When power fails, one person closes a water main by cranking this wheel, 744 turns for a full stroke. Distances run outward from the shoulder on its shaft.

- Shaft end: 13.92 mm across and 29.2 mm long, closed by a 28 mm washer. The wheel must not be clamped between them.
- Drive: a 4 × 34 mm shear pin crosses the shaft at 6 mm. It is replaced from outside. Once it has sheared, the wheel must turn freely.
- Crank grip: its spindle has an M8 stud, 11 mm long, under a 14 mm collar.
- Lock button: 14 mm across, at −36 mm, reaching 67 mm from the axis. The wheel moves 11 mm toward it, and a gloved hand must still get at it.
- Torque: 8 N m to shut the valve, with at most 150 N at the hand; the pin shears at 14 N m.
- The chamber is damp and sometimes flooded.
- 400 a year.

150 N and 8 N m call for a crank radius of at least 8 / 0.15 = 53 mm. I put the grip at 88 mm on a 200 mm wheel, where shutting takes 91 N, because 744 turns are long work.

The rim is dished outward by 40 mm. With the wheel pushed in, its spokes still pass 46 mm from the lock button, enough for a gloved hand.

The hub is 29 mm long on the 29.2 mm shaft end, so the washer can't clamp it, and its 14 mm bore lets it spin once the pin has sheared. The 0.2 mm of play holds only if both hub faces are machined, to 29 mm +0/−0.1, and left unpainted: sand casting alone can miss that length by 1 mm.

The bore is unpainted iron with only 0.04 mm of gap a side. Without grease, rust can fill that in a flooded chamber and lock the wheel to the shaft, and then a sheared pin frees nothing. So the bore and hub faces are coated with waterproof grease at assembly, and again once a year and with each new pin. For that the washer comes off, the pin is driven out and the wheel is drawn off the shaft. Once greased and back on, it must spin freely by hand before a new pin goes in. The wheel stays free only as long as this is done, so it belongs in the valve's service instructions. The pin's hole crosses the hub near its back. The four spokes leave further forward and keep both ends of the hole open to a punch.

At 14 N m the grip takes 159 N. If one spoke carried it alone, it would see 159 × 69 / 506 mm³ = 22 MPa in bending at the hub and about 35 MPa in twist, little for cast iron. Sand casting gives the dished shape cheaply; bore, hub faces, grip seat, holes and thread are machined, and paint protects the rest. The program draws the nominal shapes, and its comments give the hub length's tolerance, the machining, the paint and the grease.

CAD program (FreeCAD, mm):

```python
"""Handwheel. Origin: the back of its hub; the grip's spoke lies along +x."""

import math

import FreeCAD as App
import Part
from FreeCAD import Vector

HUB_L = 29  # +0/-0.1, both faces machined and unpainted
HUB_BORE = 14  # unpainted: waterproof grease here and on the hub faces at assembly, once a year and with each new pin
SHEAR_PIN = (4, 34)
SHEAR_Z = 6  # from the hub's back
HANDWHEEL_R, HANDWHEEL_RIM, HANDWHEEL_T, HANDWHEEL_DISH, SPOKES = 100, 21, 18, 40, 4
GRIP_R = 88
GRIP_SEAT = 51
PITCH = {2: 0.4, 2.5: 0.45, 3: 0.5, 4: 0.7, 5: 0.8, 6: 1, 8: 1.25, 10: 1.5, 12: 1.75, 20: 2.5}  # ISO 261
X, Y, Z = Vector(1, 0, 0), Vector(0, 1, 0), Vector(0, 0, 1)

HUB_CROSS_HOLE = SHEAR_PIN[0], SHEAR_PIN[1] + 2
GRIP_TAP = 8, 13


def outline(points, origin, u_dir, v_dir):
    """A closed wire; a third number rounds that corner."""
    corners = [origin + u_dir * point[0] + v_dir * point[1] for point in points]
    count = len(points)
    starts, ends, arcs = [], [], []
    for i, point in enumerate(points):
        corner = corners[i]
        start, end, arc = corner, corner, None
        if len(point) == 3:
            r = point[2]
            before = (corners[i - 1] - corner).normalize()
            after = (corners[(i + 1) % count] - corner).normalize()
            half = before.getAngle(after) / 2
            start = corner + before * (r / math.tan(half))
            end = corner + after * (r / math.tan(half))
            middle = corner + (before + after).normalize() * (r / math.sin(half) - r)
            arc = Part.Arc(start, middle, end).toShape()
        starts.append(start)
        ends.append(end)
        arcs.append(arc)
    edges = []
    for i in range(count):
        if arcs[i]:
            edges.append(arcs[i])
        edges.append(Part.LineSegment(ends[i], starts[(i + 1) % count]).toShape())
    return Part.Wire(edges)


def turned(points, at=(0, 0)):
    """Revolves a half section of (along, radius) points."""
    centre = Vector(at[0], at[1], 0)
    return Part.Face(outline(points, centre, Z, X)).revolve(centre, Z, 360)


def tap(d, depth, level, at):
    """A blind coarse thread, drilled three pitches deeper."""
    core, floor = (d - PITCH[d]) / 2, level - depth - 3 * PITCH[d]
    return turned([(level, 0), (level, d / 2), (level - depth, d / 2), (level - depth, core), (floor, core), (floor - 0.6 * core, 0)], at)


def around_grip(edge):
    """Whether an edge runs round the foot of the grip's seat."""
    for p in edge.discretize(5):
        r = 8.5 - 0.5 * (p.z - HANDWHEEL_DISH) / (GRIP_SEAT - HANDWHEEL_DISH)
        if p.z > GRIP_SEAT - 1.5 or abs(math.hypot(p.x - GRIP_R, p.y) - r) > 0.01:
            return False
    return True


def handwheel_casting():
    back, front, inner = HANDWHEEL_DISH - HANDWHEEL_T / 2, HANDWHEEL_DISH + HANDWHEEL_T / 2, HANDWHEEL_R - HANDWHEEL_RIM
    fluted = [(-9.5, -4.5, 3), (9.5, -4.5, 3), (10, 4.5, 2.5), (4, 4.5, 3), (0, 2.5, 4), (-4, 4.5, 3), (-10, 4.5, 2.5)]
    spoke = Part.makeLoft([
        outline(fluted, Vector(10, 0, HUB_L - 13), Y, Z),
        outline(fluted, Vector(inner + 8, 0, HANDWHEEL_DISH + 1), Y, Z),
    ], True)
    spokes = [spoke.rotated(Vector(), Z, i * 360 / SPOKES) for i in range(SPOKES)]

    hub = turned([(0, 0), (0, 17, 2), (HUB_L, 19, 3), (HUB_L, 0)])
    rim = turned([(back, HANDWHEEL_R, 8), (front, HANDWHEEL_R, 7), (front, inner + 9, 2), (front - 3, inner + 7, 2.5), (front - 3, inner, 4), (back, inner, 8)])
    hub = hub.rotated(Vector(), Z, 180 / SPOKES)
    rim = rim.rotated(Vector(), Z, 180 / SPOKES)
    wheel = hub.multiFuse([rim] + spokes).removeSplitter()

    # the spokes' ends: the only short edges that are not arcs of the hub or rim
    ends = [e for e in wheel.Edges if e.Length < 20 and not isinstance(e.Curve, Part.Circle)]
    wheel = wheel.makeFillet(2.5, ends)

    wheel = wheel.fuse(turned([(HANDWHEEL_DISH, 0), (HANDWHEEL_DISH, 8.5), (GRIP_SEAT, 8, 1), (GRIP_SEAT, 0)], at=(GRIP_R, 0)))
    return wheel.makeFillet(2, [e for e in wheel.Edges if around_grip(e)])


# hub faces, bore, grip seat, holes and thread are machined; the rest is painted
wheel = handwheel_casting()
wheel = wheel.cut(Part.makeCylinder(HUB_BORE / 2, HUB_L))
wheel = wheel.cut(Part.makeCone(HUB_BORE / 2 + 0.5, HUB_BORE / 2, 0.5))
d, depth = HUB_CROSS_HOLE
wheel = wheel.cut(Part.makeCylinder(d / 2, depth, Vector(0, -depth / 2, SHEAR_Z), Y))
wheel = wheel.cut(tap(*GRIP_TAP, GRIP_SEAT, (GRIP_R, 0)))

result = wheel
Part.show(result)
```
